Needed at 200,000 a year, this wheel carries a rubber tyre on the driven axle of a toy robot. The axle end is 2 mm steel, knurled, and stands 5 mm out from a 2.5 mm shoulder that the wheel stops against; the tyre is moulded with a 16.6 mm bore, 22 mm outside and 4 mm wide, and is pushed on from the shoulder's side, while the slot that the wheel runs in ends 5.6 mm out from the shoulder. Each wheel bears about 2 N, passes up to 25 mN m when the toy is blocked and its tyres scrub round on the floor, and has to survive falls of 850 mm.

Neither the axle nor the tyre should need glue. The bore is 1.98 mm, so the knurled axle end presses in and holds against the 25 mN m. The tyre's seat is 17.4 mm across, which stretches the 16.6 mm bore by 5%. The tyre then has to hold only 25 / 8.7 = 2.9 N at the seat.

A flange 1 mm thick at the outer end gives the tyre a stop as it is pushed on. At 19.8 mm across, the flange stays 1.1 mm inside the tread and never touches the floor. Seat and flange make the wheel 5 mm wide, flush with the axle's end and 0.6 mm inside the slot.

ABS is stiff enough and cheap. A solid wheel would sink as it cools, so a 5 mm hub and a thin rim hang on a 1.5 mm web at the outer side, open towards the shoulder.

The model, in CadQuery:

```python
"""Drive wheel."""

import cadquery as cq

THIN = 1.5
PRESS_BORE = 1.98
WHEEL_WIDE = 5.0
TYRE_SEAT = 17.4


def wheel_profile(rim):
    """A hub, a web on the outer side, and the rim."""
    r = rim[0][0]
    return [(0, 0), (2.4, 0), (2.5, WHEEL_WIDE - THIN), (r - THIN, WHEEL_WIDE - THIN), (r - 1.4, 0), *rim, (0, WHEEL_WIDE)]


r = TYRE_SEAT / 2
wheel = (
    cq.Workplane("XZ")
    .polyline(wheel_profile([(r - 0.4, 0), (r, 0.4), (r + 0.04, WHEEL_WIDE - 1), (r + 1.2, WHEEL_WIDE - 1), (r + 1.2, WHEEL_WIDE)]))
    .close()
    .revolve(360, (0, 0, 0), (0, 1, 0))
    .edges("%CIRCLE")
    .filter(lambda e: abs(e.Center().z - (WHEEL_WIDE - THIN)) < 1e-3)
    .fillet(0.5)
)

# A hole with a lead-in chamfer at its mouth.
result = (
    wheel.faces("<Z")
    .workplane(origin=(0, 0, 0))
    .hole(PRESS_BORE)
    .faces("<Z")
    .edges(cq.selectors.RadiusNthSelector(0))
    .chamfer(0.1)
)
```
